- Supports one corner of a robot's lift-off cover on the frame.
- Datum: floor under mid-axle; x right, y forward, z up.
- Foot: frame plate, top at z 97. An M4 screw comes up at (143, 63) and ends at z 107; it must find its thread unseen.
- Cover: ABS wall 3 thick. Its inner face at y 63 lies at about x 171 at z 150 and x 161 at z 180. Two 5.2 holes at (y 56, z 156) and (y 70, z 174) are there to place the post.
- An inner shell reaches x 133 at y 63; the post passes it as the cover is lifted.
- Load: 250 N down on this corner. The screw is undone at each service.
- 200 a year.

The pad has to match a curved, sloping wall, so the post is sintered in PA12, lying down so that the layers run along the leg.

The leg is 13 square. Its inner side at x 136.5 clears the inner shell by about 3. The cover's load acts up to 28 outside the leg's middle: 250 × 28/276 = 25 MPa of bending and 3 of compression at the coned foot, a little over half of what PA12 bears.

From the leg a pad 30 high fans out to between 16 and 22 wide at the wall, for the bond. Two 5 mm pegs on a diagonal fix its place and angle, and end 1 under the cover's outer face.

Repeated service asks for a metal thread, so the foot has a 5.6 mm hole for the usual M4 heat-set insert, with 3.7 of wall round it. A hole of 5 would be about 0.6 too tight: the insert would go in askew or push molten PA12 into its thread. If the insert's maker gives another size, the hole follows it. A cone 9 wide at its mouth leads the screw in.

The model, in build123d:

```python
"""Right front post."""

import functools
import math
from build123d import *

SEAM_Z, SEAM_SLOPE, STRIP_H = 141, 8, 12
SEAM = Pos(0, 0, SEAM_Z) * Rot(-SEAM_SLOPE, 0, 0)
WALL = 3
BOND = 0.1
DRAFT = 1.5
FLOOR_Z = 91
COVER = ((2, 188, -466, -130, 213), (14, 187, -464, -130, 211), (30, 183, -454, -140, 208), (48, 177, -435, -160, 205),
         (70, 173, -425, -180, 200), (120, 170, -415, -220, 175), (168, 167, -402, -240, 105), (205, 161, -381, -255, 5),
         (228, 148, -361, -265, -78), (244, 126, -337, -270, -150), (253, 94, -313, -270, -205), (257, 54, -291, -268, -236),
         (258, 18, -276, -267, -257)), (3.8, 3), True
HEAD_SLOPE, HEAD_STEP, HEAD_STEP_YS = 9, 19, (-55, -81)
HEAD_RIM = (0, 75, -84, 0, 76, HEAD_SLOPE, HEAD_STEP)
POST_PAD_H = 30
POST_PEG_D = 5
POST_PEG_PITCH = (14, 18)
POST_MOUTH = 2
PLATE_T = 3
PLATE_Z = FLOOR_Z + WALL
PLATE_TOP = PLATE_Z + PLATE_T
FRONT_POST = (143, 63)
POST_SIDE = 13
CUT, KEEP = Mode.SUBTRACT, Mode.INTERSECT


def grid(pitch, at=(0, 0)):
    """The four corners of a rectangle."""
    return [(at[0] + i * pitch[0] / 2, at[1] + j * pitch[1] / 2) for i in (-1, 1) for j in (-1, 1)]


def rounds(d, zs, points=((0, 0),), on=Plane.XY, mode=Mode.ADD):
    """Cylinders at points of a plane, between two heights above it."""
    with Locations(*(on.location * Pos(x, y, sum(zs) / 2) for x, y in points)):
        Cylinder(d / 2, abs(zs[1] - zs[0]), mode=mode)


def holes(d, zs, points=((0, 0),), on=Plane.XY):
    rounds(d, zs, points, on, CUT)


def drafted(depth, angle=DRAFT):
    return depth * math.tan(math.radians(angle))


def rounded(width, height, corner, on=Plane.XY, at=(0, 0)):
    with BuildSketch(on) as shape:
        with Locations(at):
            if not corner:
                Rectangle(width, height)
            elif 2 * corner < height:
                RectangleRounded(width, height, corner)
            else:
                SlotOverall(width, height)
    return shape.sketch


def polygon(points, on=Plane.XY, corner=0):
    with BuildSketch(on) as shape:
        Polygon(*points, align=None)
        if corner:
            fillet(shape.vertices(), corner)
    return shape.sketch


def eased(rows, count):
    """Rows at even steps, on curves that pass through the given ones and never overshoot them."""
    steps = [math.hypot(b[0] - a[0], max(abs(b[1] - a[1]), abs(b[2] - a[2]))) ** 0.7 for a, b in zip(rows, rows[1:])]
    rates = [[(v - u) / h for u, v in zip(a, b)] for a, b, h in zip(rows, rows[1:], steps)]
    slopes = [rates[0], *([2 * p * q / (p + q) if p * q > 0 else 0 for p, q in zip(a, b)] for a, b in zip(rates, rates[1:])), rates[-1]]
    out = []
    for i in range(count):
        s, k = i * sum(steps) / (count - 1), 0
        while k < len(steps) - 1 and s > steps[k]:
            s, k = s - steps[k], k + 1
        t, h = s / steps[k], steps[k]
        out.append([(1 + 2 * t) * (1 - t) ** 2 * a + t * (1 - t) ** 2 * h * p + t * t * (3 - 2 * t) * b + t * t * (t - 1) * h * q
                    for a, b, p, q in zip(rows[k], rows[k + 1], slopes[k], slopes[k + 1])])
    return out


def outline(row, fullness, count=48):
    """Points round one row, clockwise from its front; a fullness of 2 is an ellipse, 4 a full oval."""
    z, half, back, widest, front, slope, step = (*row, 0, 0)[:7]
    points = []
    for k in range(count):
        across, ahead = math.sin(2 * math.pi * k / count), math.cos(2 * math.pi * k / count)
        n = fullness[ahead > 0]
        r = (abs(across) ** n + abs(ahead) ** n) ** (-1 / n)
        y = widest + (front - widest if ahead > 0 else widest - back) * r * ahead
        t = min(1, max(0, (y - HEAD_STEP_YS[0]) / (HEAD_STEP_YS[1] - HEAD_STEP_YS[0])))
        points.append(Vector(half * r * across, y, z - drafted(y, slope) + step * t * t * (3 - 2 * t)))
    return points


def closed_curve(points):
    return Wire([Edge.make_spline(points, periodic=True, parameters=list(range(len(points) + 1)))])


@functools.cache
def skin(form, depth=0.0):
    """The solid that a form's rows enclose, or what is left of it at a depth under its surface."""
    rows, fullness, on_seam = form
    net = [outline(row, fullness) for row in eased(rows, 24)]
    up = Vector(0, 0, math.copysign(1, rows[-1][0] - rows[0][0]))
    sections = []
    for i, ring in enumerate(net):
        points = []
        for k, p in enumerate(ring):
            if i == len(net) - 1:
                inward = -up
            else:
                rise = (net[i + 1][k] - p).normalized() + (p - net[i - 1][k]).normalized() if i else up.rotate(Axis.X, -HEAD_SLOPE * (HEAD_RIM in rows))
                inward = ((ring[(k + 1) % len(ring)] - ring[k - 1]).cross(rise) * up.Z).normalized()
            points.append(p + inward * depth)
        sections.append(closed_curve(points))
    return Solid.make_loft([SEAM * s for s in sections] if on_seam else sections)


def spot(form, depth, start, way):
    """The tangent plane where a ray from inside leaves a form; its z points outward."""
    point, normal = skin(form, depth).find_intersection_points(Axis(start, way))[-1]
    return Plane(point, z_dir=normal if normal.dot(Vector(way)) > 0 else -normal)


def side(x):
    """A plane along the robot that looks to the right; its points are (y, z)."""
    return Plane.YZ.offset(x)


def pad_foot(y):
    """The height at which a cover post's pad begins."""
    return SEAM_Z - y * math.tan(math.radians(SEAM_SLOPE)) + STRIP_H + 6


def post_pegs(y):
    return grid(POST_PEG_PITCH, (y, pad_foot(y) + POST_PAD_H / 2))[::3]


at = FRONT_POST
way = 1

x, y = at
low = pad_foot(y)
with BuildPart() as post:
    extrude(polygon([(x, y - 3), (x + 70, y - 22), (x + 70, y + 22), (x, y + 3)], Plane.XY.offset(low)), POST_PAD_H)
    add(skin(COVER, WALL + BOND), mode=KEEP)
    for peg in post_pegs(y):
        outside = spot(COVER, 0, (0, *peg), (1, 0, 0)).origin.X
        rounds(POST_PEG_D, (outside - 3 * WALL, outside - 1), [peg], side(0))
    extrude(rounded(POST_SIDE, POST_SIDE, 3, Plane.XY.offset(PLATE_TOP), at), low + POST_PAD_H - PLATE_TOP)
    holes(5.6, (PLATE_TOP, PLATE_TOP + POST_MOUTH + 12), [at])  # M4 heat-set insert
    with Locations((x, y, PLATE_TOP + POST_MOUTH / 2)):
        Cone(2.5 + POST_MOUTH, 2.8, POST_MOUTH, mode=CUT)
    if way < 0:
        mirror(post.part, Plane.YZ, mode=Mode.REPLACE)

result = post.part
```
